This is the axle of a folding drone arm. Datum is the outer face of the hinge's left cheek. The cheeks are 4.5 mm thick and 15 mm apart, 24 mm overall, bored 5.00 mm. Between them turns the arm's tail, 14.94 mm wide and also bored 5.00.

The left bore starts with a counterbore 6.7 mm across and 1 mm deep, and a 0.3 mm chamfer leads from its floor into the bore. The right one has a 90 degree countersink, 6.7 mm across, for an M3 x 8 countersunk screw. That screw has to draw the cheeks together onto the tail, and must not turn the axle while it is driven. Nothing may stand proud. Thrust loads the axle with about 110 N, shared between the cheeks. Motor leads rub across its middle, and it works greased, in wet grass. Make it suit 12,000 a year.

At 12,000 a year a heading die pays, so the pin is headed from 304 stainless wire in one blow, then drilled, tapped and ground.

The head, 6.5 by 1 mm, fills the counterbore flush. Under it a land of 5.03 mm, 3 mm long, presses into the left cheek and resists the screwdriver. It ends 0.5 mm before the tail. The rest is ground to 4.97 mm, so the arm turns on it, and stays round and smooth where the leads cross.

The pin is 22.3 mm long, 1.7 short of the right face, with a 4 mm countersink in its tip. So the screw's head seats in the cheek, not on the pin, and pulls the cheeks in. The M3 thread weakens that end most: 55 N on a 12 mm² ring is under 5 MPa.

The model, in CadQuery:

```python
"""Pivot pin."""

import cadquery as cq

PITCH = {2: 0.4, 2.5: 0.45, 3: 0.5}
PIVOT_D = 5
PIN_HEAD_D = 6.5
PIN_PLAY, PIN_HEAD_H, PIN_HEAD_R, PIN_THREAD = 0.03, 1, 0.25, 7.5
PIN_PRESS, PIN_LAND = 0.03, 3  # the land under the head is pressed into the left cheek and holds the pin against the driver
PIN_L, PIN_SINK_D = 22.3, 4  # the tip stays short of the screw's head, which seats in the right cheek
EDGE = 0.3  # the land's lead-in and the tip's chamfer


def blind_thread(d, depth):
    """A tapped hole down from the origin: the thread at its major diameter, then the tap drill's run-out and point."""
    core = d - PITCH[d]
    floor = depth + 3 * PITCH[d]
    return (
        cq.Workplane("XZ")
        .polyline([(0, 0), (0, -floor - 0.3 * core), (core / 2, -floor), (core / 2, -depth), (d / 2, -depth), (d / 2, 0)])
        .close()
        .revolve(360, (0, 0), (0, 1))
    )


def pivot_pin_section():
    """Half of the pin's outside."""
    head, land, shank = PIN_HEAD_D / 2, (PIVOT_D + PIN_PRESS) / 2, (PIVOT_D - PIN_PLAY) / 2
    step = PIN_HEAD_H + PIN_LAND
    return (
        cq.Workplane("XZ")
        .moveTo(0, 0)
        .lineTo(head - PIN_HEAD_R, 0)
        .tangentArcPoint((head, PIN_HEAD_R), relative=False)
        .lineTo(head, PIN_HEAD_H)
        .lineTo(land + PIN_HEAD_R, PIN_HEAD_H)
        .tangentArcPoint((land, PIN_HEAD_H + PIN_HEAD_R), relative=False)
        .lineTo(land, step)
        .lineTo(shank, step + EDGE)
        .lineTo(shank, PIN_L - EDGE)
        .lineTo(shank - EDGE, PIN_L)
        .lineTo(0, PIN_L)
        .close()
    )


blank = pivot_pin_section().revolve(360, (0, 0), (0, 1))
sink = cq.Workplane(obj=cq.Solid.makeCone(0, PIN_SINK_D / 2, PIN_SINK_D / 2, pnt=cq.Vector(0, 0, PIN_L - PIN_SINK_D / 2)))
pin = blank.cut(sink).cut(blind_thread(3, PIN_THREAD).translate((0, 0, PIN_L)))

result = pin
```
